- A slurry pump with its motor, about 58 kg, stands on this piece, which joins it to a welded dredging head.
- Datum: the pump's axis, where it meets the pump's underside; x runs back.
- Pump: foot 258 mm across, inlet 100. An O-ring between 116 and 124 mm seals against this piece. Four M8 x 30 bolts come from below on a 232 mm circle, at 45 degrees to x; the pump's foot takes 10 mm of their length, and its threads are 14 deep.
- Suction duct, underneath: side walls from 60 to 65 mm either side of the axis, rear wall 66 behind it.
- The head's steel back lies 194 mm ahead of the axis at this piece's underside. It stands at 12 degrees to the axis, and draws away from the pump as it rises.
- Motor torque: 59 N m at most. The pump's pressure pulls on the four bolts with up to 10 kN in all.
- Sludge, water, knocks.
- 60 a year.

Everything here is flat, so one laser-cut plate carries the pump, closes the duct's top and reaches the head. S235 welds easily to duct and head, and the loads are modest: 59 N m puts about 130 N across each bolt, and the pressure pulls each with 2.5 kN.

The plate is 8 mm thick. With 10 mm of pump foot above it, an M8 x 30 bolt keeps 12 mm of thread.

Round the pump it is a disc 260 mm across, 1 mm larger in radius than the foot. Forward it narrows to a straight edge, 190 mm wide, that is welded to the head's back.

The hole matches the 100 mm inlet, so no step catches stones. From there to beyond the O-ring the face stays plain. The four 9 mm bolt holes lie 82 mm to the side, which is 17 mm outside the duct's walls, where a spanner reaches the heads, out of the duct's flow.

The model, in OpenSCAD:

```openscad
// Pump deck. z = 0 is its underside, 8 mm below the datum; the pump stands on z = 8.

$fn = 360;

CLEAR_8 = 9;
HOOD_CENTRE = [-440, -108];
HOOD_R = 182;
PUMP_AT = [-53, -72];
PUMP_LEAN = 12;
DRUM_HALF = 55;
DRUM_BOLT_R = 116;
WEAR_FLANGE_T = 10;
INLET_D = 100;
DECK_T = 8;
DECK_R = 130;
DECK_FRONT_W = 190;
DECK_TOP = -DRUM_HALF - WEAR_FLANGE_T;

function polar(radius, angle, centre = [0, 0]) =
    centre + radius * [cos(angle), sin(angle)];

function bolt_circle(radius, count, start = 0, centre = [0, 0]) =
    [for (k = [0 : count - 1]) polar(radius, start + 360 * k / count, centre)];

module holes(points, d) {
    for (p = points)
        translate(p) circle(d = d);
}

// A point of the pump, from the head's pivot.
function in_pump(x, z) =
    polar(z, 90 - PUMP_LEAN, polar(x, -PUMP_LEAN, PUMP_AT));

HOOD_BACK = HOOD_CENTRE[0] + HOOD_R;
DECK_UNDER = DECK_TOP - DECK_T;
DECK_FRONT = (HOOD_BACK - in_pump(0, DECK_UNDER)[0]) / cos(PUMP_LEAN);
DECK_BOLTS = bolt_circle(DRUM_BOLT_R, 4, 45);

module deck() {
    linear_extrude(DECK_T)
        difference() {
            union() {
                circle(DECK_R);
                polygon([
                    [DECK_FRONT, -DECK_FRONT_W / 2],
                    polar(DECK_R, -100),
                    polar(DECK_R, 100),
                    [DECK_FRONT, DECK_FRONT_W / 2]
                ]);
            }
            holes([[0, 0]], INLET_D);
            holes(DECK_BOLTS, CLEAR_8);
        }
}

deck();
```
